Background: three rubber pump cups are pulled and pushed in turn by one plate that rocks without spinning. Datum: the rocking centre, with +z toward the cups and the crank pin along -z.

The plate must
- rock on a steel ball, 3 across, centred at the datum, which takes the cups' pull;
- carry a sintered bronze bush, 2 x 4 x 4, whose far end lies at z = -7.3, on a 2 mm pin that ends at z = -2.6 and must not touch bottom;
- hold three rubber stems on a radius of 7.5, 120° apart, with necks 3.5 across between z = -0.55 and -2.15;
- clear the crank, whose top is at z = -7.9;
- stay within a radius of 12 as it tilts 11° each way, and within 7.5 midway between the stems, where columns stand.

Each stem pulls with up to 3 N at 5,000 strokes a minute. Grease is allowed. 1,500 are needed a year.

Low mass and good sliding matter most at this speed, so the plate is moulded in acetal, with bronze only where the pin runs.

Three arms, 6.2 wide and 1.6 thick, match the stems' necks. At the hub an arm carries 3 N x 4.2 mm on a section of 6.2 x 1.6, which is about 5 MPa. The stem holes have edges rounded by 0.3, so they don't cut the rubber.

A spherical seat with 0.02 clearance fits the ball and so centres the plate. The cups' pull is spread over about 6 mm² of it.

The hub is 6.6 across. Its bore is 3.92, so the 4 mm bush presses in against a shoulder. Above the shoulder a well of 2.8 holds grease and ends at z = -2.1. The pin stops 0.5 short of that floor and takes no end load.

The model, in build123d:

```python
"""Rocking plate. Built about the wobble centre, with the crank pin along -z."""

from math import radians, tan
from build123d import *

DRAFT = 0.6
SLOPE = tan(radians(DRAFT))
EDGE = 0.3
PIN_D = 2
PIN_TOP = 2.6
PIN_END_PLAY = 0.5
ROCKER_TOP, ROCKER_T, ROCKER_BOSS, ROCKER_BOSS_D, ARM_W = -0.55, 1.6, 7.3, 6.6, 6.2
BUSH_D = 4
BUSH_L = 4
BUSH_GRIP = 0.08
PIVOT_R, SEAT_PLAY = 1.5, 0.02  # the ball lies captive between two seats; 7 N on 6 mm2 at 0.15 m/s is under 0.2 MPa m/s, greased
CUPS = 3
CUP_CIRCLE = 7.5
NECK_R = 1.75


def rod(d, z0, z1, mode=Mode.ADD):
    """A plain cylinder between two heights."""
    with Locations((0, 0, (z0 + z1) / 2)):
        Cylinder(d / 2, abs(z1 - z0), mode=mode)


def post(d, z0, z1, mode=Mode.ADD):
    """A drafted boss or cored hole: d across at z0, narrowing toward z1."""
    radii = (d / 2, d / 2 - abs(z1 - z0) * SLOPE)
    with Locations((0, 0, (z0 + z1) / 2)):
        Cone(*(radii if z1 > z0 else radii[::-1]), abs(z1 - z0), mode=mode)


under, shoulder = ROCKER_TOP - ROCKER_T, BUSH_L - ROCKER_BOSS
with BuildPart() as plate:
    with BuildSketch(Plane.XY.offset(under)):
        Circle(ROCKER_BOSS_D / 2 + 0.5)
        with PolarLocations(CUP_CIRCLE / 2, CUPS):
            SlotCenterToCenter(CUP_CIRCLE, ARM_W)
        with PolarLocations(CUP_CIRCLE, CUPS):
            Circle(NECK_R, mode=Mode.SUBTRACT)
    extrude(amount=ROCKER_T)
    fillet([e for e in plate.edges().filter_by(GeomType.CIRCLE) if e.radius < 2], EDGE)  # no sharp edge bites the stems
    post(ROCKER_BOSS_D, under, -ROCKER_BOSS)
    rod(BUSH_D - BUSH_GRIP, -ROCKER_BOSS, shoulder, Mode.SUBTRACT)
    with Locations((0, 0, EDGE / 2 - ROCKER_BOSS)):
        Cone(BUSH_D / 2 + 0.15, (BUSH_D - BUSH_GRIP) / 2, EDGE, mode=Mode.SUBTRACT)
    rod(PIN_D + 0.8, shoulder, PIN_END_PLAY - PIN_TOP, Mode.SUBTRACT)  # grease well
    with Locations((0, 0, SEAT_PLAY)):  # the seat fits the ball, which so centres the plate and takes the vacuum's pull
        Sphere(PIVOT_R + SEAT_PLAY, mode=Mode.SUBTRACT)

result = plate.part
```
